This piece closes the top of a battery box's rear wall on a pallet truck. It has two jobs: to hold the lid's hinges, and to keep the wall from being pushed in by the lift cylinder.

Requirements, measured from the wall's inner face and the truck's centre line:
- It spans between two side walls, 393.65 mm each side of the centre.
- Two ribs meet it from below, 22 mm each side of the centre. At the cylinder's highest pressure they push it toward the battery with 6 kN together.
- Two hinges lie flat on top. Their M6 screws are 23 mm outward of the datum face, at 232 and 268 mm each side of the centre.
- It may reach 6 mm inward, where the battery lifts out, and 40 mm outward, where a finger gap begins. In its top 1.9 mm it must stay less than 2 mm inward, where the closed lid's edge lies.
- Wall and ribs are cut to suit its height.
- Hands touch it when the battery is changed. 200 a year.

I treat it as a beam lying flat between the side walls. Each rib pushes with 3 kN, 372 mm from the nearer side, so the moment is 1,115 N m if the ends give no clamping. A section 35 mm deep and 19.05 mm high has a modulus of 3,890 mm³, which makes 287 MPa. S235 would yield; S355 plate of this thickness holds to about 345.

The 35 mm run outward from the wall's inner face, so the battery's way stays free and the finger gap is kept. The bar is laser-cut from plate and welded to wall, ribs and sides.

Its height gives the hinge screws a full thread. The four M6 holes are tapped after welding, so that heat and spatter don't spoil them. The cut edges are broken by 0.3 mm for the hands.

The part in CadQuery (millimetres):

```python
"""Hinge bar. Tops the rear wall: it takes the thrust of the cylinder's ribs out to the box sides, and carries the lid.
x points outward, and the wall's inner face is at x = 235; y = 0 is the truck's centre line, z = 0 the bar's underside."""

import cadquery as cq

SIDES = (-1, 1)
WALL = 6.35
HEAVY = 19.05
EDGE_BREAK = 0.3  # on the cut edges of large pieces that a hand meets
BOX_L, BOX_W, BOX_TOP = 270, 800, 885  # the box ends at x = 270, 30 or more from the truck's frame; ISO 13854 asks 25 for a finger
BOX_INSIDE = BOX_W - 2 * WALL
REAR_WALL_X = BOX_L - 35
TORQUE_HINGE_W = 60  # width, open flat
TORQUE_HINGE_K = 16  # barrel diameter
TORQUE_HINGE_PX = 36  # screw pitch across the pin
TORQUE_HINGE_PY = 36  # screw pitch along the pin
LID_HINGE = (BOX_L - TORQUE_HINGE_W / 2, BOX_TOP + TORQUE_HINGE_K / 2)
LID_HINGE_Y = 250


def hinge_bolts(leaf):
    return [(LID_HINGE[0] + leaf * TORQUE_HINGE_PX / 2, s * LID_HINGE_Y + k * TORQUE_HINGE_PY / 2) for s in SIDES for k in SIDES]


top = (
    cq.Workplane("XY", origin=(REAR_WALL_X, 0, 0))
    .box(BOX_L - REAR_WALL_X, BOX_INSIDE, HEAVY, centered=(False, True, False))
    .faces("|Z")
    .edges()
    .chamfer(EDGE_BREAK)
    .faces(">Z")
    .workplane(origin=(0, 0, 0))
    .pushPoints(hinge_bolts(1))
    .hole(6)
)

result = top
```
